- A ring that meets pool walls before the cleaner does and rolls it away from them. 30,000 a year.
- Datum: a shoulder on the hose spigot, heights along its axis. The shoulder is 254 mm ahead of the foot's axis and 291 mm above the floor; the spigot leans 45° forward.
- The floor disc reaches 225 mm ahead of the foot's axis.
- Spigot: journals of 45.6 mm from 0 to 3.5 mm, and 45 mm at 32 mm. A bead, 43.2 mm across at 40 mm, has an underside sloping at 40° to the axis. The hose starts at 41 mm.
- It turns endlessly, driven only by rubbing on the wall.
- The cleaner with this ring may stand 450 mm high at most.
- It should not weigh down the cleaner's front under water.
- Goes on and comes off by hand; takes knocks, sun and pool water.

Polypropylene is lighter than water, so the ring lifts the front instead of loading it, and it is springy enough for a snap fit. Plain grades turn brittle in the sun, so it must be a UV-stabilised one.

At 296 mm across, the rim reaches about 130 mm ahead of the disc and tops out near 393 mm. It is a hollow channel, 10.5 mm wide and 8.5 mm high, on three cranked spokes with a rib beneath each.

The hub runs on both journals with 0.25 mm a side. The lower one bears on the solid hub, but the upper one lies inside the catch's fingers, 12 mm above their roots, so knocks bend them too. A wall's push also tilts the leaning ring and loads the journals with about seven times its force, so wall friction must reach about 0.3 to turn it; that has to be tested. About three of those seven parts fall on the fingers. A push of 10 N thus puts 30 N on them, some 12 N of it on the nearest, which is 11.4 mm wide: 6 × 12 × 12 / (11.4 × 2.5²) = 12 MPa. Polypropylene yields at about 25 MPa, so from some 20 N at the rim the fingers may stay bent and the catch slacken. This is the ring's weak spot, and knocks must be tested before the mould is cut.

Twelve fingers, 2.5 mm thick at the root, spring 0.6 mm over the bead. Over about 18 mm, the strain is 1.5 × 2.5 × 0.6 / 18² = 0.7%. I estimate 90 N to pull it off, to be tested.

The spokes lie on a cone, along which a two-plate injection mould parts without slides.

The model, in FreeCAD:

```python
"""Deflector."""

import math
import FreeCAD as App
import Part
from FreeCAD import Vector

DRAFT = 0.75                            # degrees, on walls
CORE_DRAFT = 0.55                       # degrees, in bores
FIT = 0.25                              # running play between mouldings
BAND_TOP_AT = 411
BALL_AT = 443
BALL_R = 22.5
CATCH_R = 21.6                          # the bead on top of the ball
RIM_R, RIM_W, RIM_Z, RIM_H = 148, 10.5, -10, 8.5
HUB_R, HUB_FLANGE_R, HUB_H, DEFLECTOR_WALL = 26.2, 39, 20, 2.8
FINGERS, FINGER_TOP = 12, 39
FINGER_T, FINGER_BARB, HUB_BLEND = 2.5, 0.6, 3  # a finger's root, and how far its tip closes under the bead
SPOKES, SPOKE_W, SPOKE_RIB_T = 3, 16, 2.6
SPOKE = [(24, 1, 0), (69, -3, 12), (84, 13, 12), (142, 12, 0)]
DEFLECTOR_AT = BAND_TOP_AT + 0.05
JOURNAL_R = BALL_R + (BALL_AT - BAND_TOP_AT) * math.tan(math.radians(CORE_DRAFT))
ORIGIN, Z_AXIS = Vector(0, 0, 0), Vector(0, 0, 1)


def corners(points):
    """A face through (x, y) or (x, y, corner radius)."""
    spots = [Vector(p[0], p[1], 0) for p in points]
    bends = []
    for i, (x, y, *radius) in enumerate(points):
        spot = spots[i]
        if radius and radius[0] > 0:
            back = (spots[i - 1] - spot).normalize()
            ahead = (spots[(i + 1) % len(spots)] - spot).normalize()
            half = math.acos(back.dot(ahead)) / 2
            reach = radius[0] / math.tan(half)
            middle = spot + (back + ahead).normalize() * (radius[0] / math.sin(half) - radius[0])
            bends.append((spot + back * reach, middle, spot + ahead * reach))
        else:
            bends.append((spot,))
    edges = []
    for bend, following in zip(bends, bends[1:] + bends[:1]):
        if len(bend) == 3:
            edges.append(Part.Arc(*bend).toShape())
        edges.append(Part.LineSegment(bend[-1], following[0]).toShape())
    return Part.Face(Part.Wire(edges))


def beside(path, gap):
    """The path that runs gap to the right of this one."""
    ways = [Vector(b[0] - a[0], b[1] - a[1], 0).normalize() for a, b in zip(path, path[1:])]
    shifted = []
    for (x, y, radius), before, after in zip(path, ways[:1] + ways, ways + ways[-1:]):
        mitre = (before + after) * (gap / (1 + before.dot(after)))
        shifted.append((x + mitre.y, y - mitre.x, radius and radius + gap * math.copysign(1, before.cross(after).z)))
    return shifted


def strip(path, left, right):
    return corners(beside(path, left) + beside(path, right)[::-1])


def turned(profile):
    """A body of revolution about Z through (r, z) or (r, z, corner radius)."""
    face = corners(profile).rotated(ORIGIN, Vector(1, 0, 0), 90)
    return face.revolve(ORIGIN, Z_AXIS, 360)


def polar(shape, count):
    return [shape.rotated(ORIGIN, Z_AXIS, i * 360 / count) for i in range(count)]


def spoke_top(r):
    """Height of the spokes' upper face, a flat cone from the hub down to the rim."""
    inner = RIM_R - RIM_W
    return HUB_H + (RIM_Z + RIM_H - 1 - HUB_H) * (r - HUB_R) / (inner - HUB_R)


def make_deflector():
    wall, inner, rim_top = DEFLECTOR_WALL, RIM_R - RIM_W, RIM_Z + RIM_H
    foot_r, bore, barb_r, ball = JOURNAL_R + FIT, BALL_R + FIT, CATCH_R - FINGER_BARB, BALL_AT - DEFLECTOR_AT
    under = spoke_top(HUB_R + HUB_BLEND) - wall

    # The windows between hub flange, spokes and rim; the ring's seam is turned into a spoke
    base, height = Vector(0, 0, RIM_Z), FINGER_TOP - RIM_Z
    ring = Part.makeCylinder(inner - 1, height, base).cut(Part.makeCylinder(HUB_FLANGE_R, height, base))
    ring = ring.rotated(ORIGIN, Z_AXIS, 5)
    spoke = strip(SPOKE, -SPOKE_W / 2, SPOKE_W / 2).translated(Vector(0, 0, RIM_Z - 1)).extrude(Vector(0, 0, height + 2))
    windows = []
    for window in ring.cut(polar(spoke, SPOKES)).Solids:
        upright = [e for e in window.Edges
                   if any(abs(math.hypot(e.CenterOfMass.x, e.CenterOfMass.y) - r) < 0.01 for r in (HUB_FLANGE_R, inner - 1))]
        windows.append(window.makeFillet(13, upright))

    rib_top = SPOKE_RIB_T / 2
    rib_foot = rib_top - (HUB_H - RIM_Z) * math.tan(math.radians(DRAFT))
    rib = Part.makeLoft([strip(SPOKE, -rib_top, rib_top).OuterWire.translated(Vector(0, 0, HUB_H)),
                         strip(SPOKE, -rib_foot, rib_foot).OuterWire.translated(Vector(0, 0, RIM_Z))], True, True)
    rib = rib.common(turned([(HUB_R - 1, 1.5), (inner - 10, spoke_top(inner - 10) - wall + 0.2), (inner - 10, spoke_top(inner - 10) - 1),
                             (HUB_R - 1, spoke_top(HUB_R - 1) - 1)]))

    plate = turned([(r, spoke_top(r) - drop) for r, drop in ((HUB_R - 1, 0), (inner + 2, 0), (inner + 2, wall), (HUB_R - 1, wall))])
    plate = plate.cut(windows)
    rim = turned([(inner + 0.8, RIM_Z), (inner + 0.1, RIM_Z + 0.7), (inner, rim_top - 4), (inner + 0.2, rim_top - 0.7), (inner + 0.9, rim_top),
                  (RIM_R - 0.2, rim_top, 3.5), (RIM_R, rim_top - 4), (RIM_R - 0.1, RIM_Z + 0.9), (RIM_R - 1, RIM_Z),
                  (RIM_R - wall + 0.3, RIM_Z), (RIM_R - wall - 0.8, rim_top - wall), (inner + wall + 0.8, rim_top - wall), (inner + wall - 0.3, RIM_Z)])
    # The hub runs on the spigot's step and on its ball, 30 apart. It ends in a crown of fingers,
    # whose tips close under the ball's bead: about 45 N to push on and 90 N to pull off, at 0.7% of strain
    hub = turned([(foot_r + 0.6, 0), (HUB_R - 0.3, 0, 0.4), (HUB_R, under + 0.7, HUB_BLEND), (HUB_R + 2 * HUB_BLEND, under - 0.4),
                  (HUB_R, HUB_H - 1), (bore + FINGER_T + 0.1, HUB_H + 0.2), (bore + FINGER_T - 0.15, ball, 14), (barb_r + FINGER_T - 0.2, FINGER_TOP, 0.6),
                  (barb_r, FINGER_TOP), (barb_r, FINGER_TOP - 0.6), (bore, ball + 1.5, 8), (foot_r, 0.6)])
    deflector = plate.multiFuse(polar(rib, SPOKES) + [rim, hub]).removeSplitter()

    slit = Part.Face(Part.makePolygon([Vector(BALL_R - 3, y, z) for y, z in (
        (-0.6, HUB_H + 0.3), (0.6, HUB_H + 0.3), (1.3, FINGER_TOP + 1), (-1.3, FINGER_TOP + 1), (-0.6, HUB_H + 0.3))]))
    slit = slit.extrude(Vector(8, 0, 0))
    return deflector.cut(polar(slit, FINGERS))


result = make_deflector()
Part.show(result)
```
